- Carries torque from the last gear of a sealed, dry gear case to the chain sprocket of a boat's paddle track, which runs in water.
- Datum: the sprocket's middle plane, x to the right.
- Two ball bearings with 8 mm bores: x −14.1 to −9.1 and 9.1 to 14.1.
- Lip seal for 8 mm: x −8.5 to −4.5.
- Sprocket: 8.05 mm bore, hub from x −4 to the right bearing; a loose 3 × 20 mm cross pin at x −2 drives it.
- Gear: 8 mm bore, x −30.5 to −15.5; a 2.5 × 18 mm pressed cross pin at x −27.
- Right end: an M5 × 8 screw with a 1 mm washer clamps the right bearing's inner ring against the sprocket.
- The gear case's cover is at x −43.5.
- Load in a jam: 2.8 N m, with 69 N radially from the chain and 108 N from the gear's teeth; 790 rpm.
- 10 pieces a year.

One diameter serves both bearings, the seal, the gear and the sprocket, so the shaft is a plain 7.98 mm bar, ground through. It is stainless 303, which turns easily and keeps a clean surface under the seal in fresh water.

It runs from x −31 to 13.8, 44.8 mm in all. The right end stops 0.3 mm inside the bearing's face, so the end screw clamps the ring and not the shaft.

The cross holes lie 4 and 29 mm from the left end. The gear's is 2.49 mm and grips its pin; the sprocket's is 3.05 mm, so that pin drops in by hand. At 2.8 N m each pin end carries 2.8 / 0.008 = 350 N, or 71 MPa shear on the smaller pin. Torsion is 28 MPa, several times that at the holes.

The M5 thread is 8.5 deep in an 11 mm drilling, which ends about 2 mm short of the drive pin's hole.

The shaft goes in from the gear's side, so the 3.05 mm hole passes through the seal's lip. Sharp edges there can cut the lip, which would let water into the gear case. Both mouths of that hole are therefore rounded by 0.3 mm, and they are polished before the shaft is fitted.

The part in build123d (millimetres):

```python
"""Drive shaft, along z from its left end; z = 0 is the brief's x -31."""

from build123d import *

ADD = Mode.ADD
CUT = Mode.SUBTRACT
X = Vector(1, 0, 0)
Z = Vector(0, 0, 1)
DRILL_POINT = 0.3  # of the diameter
FRAME_IN = 9
FRAME_T = 4
FRAME_OUT = FRAME_IN + FRAME_T
AXLE_D = 8
AXLE_FIT = 7.98
BEARING_FLANGE = 1.1
BEARING_OUT = FRAME_OUT + BEARING_FLANGE
PIN_BORE = 2.49
DRIVE_PIN_X = -2
DRIVE_PIN_BORE = 3.05
DRIVE_PIN_ROUND = 0.3  # at the hole's mouths
END_THREAD = (5, 8.5)
END_DRILL = (4.2, 11)
GEAR_FACE = 8
GEAR_HUB = 7
FINAL_GEAR_X, DRIVE_SHAFT_X = -FRAME_OUT - 2.5, (-31, BEARING_OUT - 0.3)


def outline(points, radius=0, grow=0):
    with BuildSketch() as sketch:
        Polygon(*points, align=None)
        if grow:
            offset(amount=grow, kind=Kind.INTERSECTION)
        if radius:
            fillet(sketch.vertices(), radius)
    return sketch.sketch


def rounds(places, way, d, length, mode=ADD):
    """Bosses or holes that start at the places and run along way."""
    with Locations(*(Plane(p, z_dir=way) for p in places)):
        Cylinder(d / 2, length, align=(Align.CENTER, Align.CENTER, Align.MIN), mode=mode)


def turned(profile, mode=ADD):
    """Revolves a half section of (radius, z) about z."""
    revolve(Plane.YZ * outline(profile), Axis.Z, mode=mode)  # the seam lies on y, clear of the cross holes


def blind_holes(places, way, d, depth):
    """Drilled holes that end in the drill's point."""
    rounds(places, way, d, depth, CUT)
    with Locations(*(Plane(Vector(p) + way * depth, z_dir=way) for p in places)):
        Cone(d / 2, 0, DRILL_POINT * d, align=(Align.CENTER, Align.CENTER, Align.MIN), mode=CUT)


def stepped(steps, start=0, bore=0, edge=0.3):
    """Half section of a shaft from (diameter, end) steps, chamfered at both ends."""
    points, z = [], start
    for d, end in steps:
        points += [(d / 2, z), (d / 2, end)]
        z = end
    (r0, z0), (r1, z1) = points[0], points[-1]
    return [(bore / 2, z0), (r0 - edge, z0), (r0, z0 + edge), *points[1:-1], (r1, z1 - edge), (r1 - edge, z1), (bore / 2, z1)]


DRIVE_SHAFT_LENGTH = DRIVE_SHAFT_X[1] - DRIVE_SHAFT_X[0]
GEAR_PIN_X = FINAL_GEAR_X - GEAR_FACE - GEAR_HUB / 2
DRIVE_SHAFT_PINS = ((GEAR_PIN_X - DRIVE_SHAFT_X[0], PIN_BORE), (DRIVE_PIN_X - DRIVE_SHAFT_X[0], DRIVE_PIN_BORE))
DRIVE_SHAFT = stepped([(AXLE_FIT, DRIVE_SHAFT_LENGTH)], edge=0.5)


def cross_hole(z, d, across):
    rounds([(-across / 2, 0, z)], X, d, across, CUT)


with BuildPart() as part:
    turned(DRIVE_SHAFT)
    for z, d in DRIVE_SHAFT_PINS:
        cross_hole(z, d, AXLE_D)
    # The drive pin's hole passes through the seal's lip, so its mouths are rounded, and then polished
    mouths = [e for e in part.edges() if abs(e.center().X) > 1 and abs(e.center().Z - DRIVE_SHAFT_PINS[1][0]) < DRIVE_PIN_BORE]
    fillet(mouths, DRIVE_PIN_ROUND)
    blind_holes([(0, 0, DRIVE_SHAFT_LENGTH)], -Z, *END_DRILL)
    rounds([(0, 0, DRIVE_SHAFT_LENGTH)], -Z, *END_THREAD, CUT)  # M5

result = part.part
```
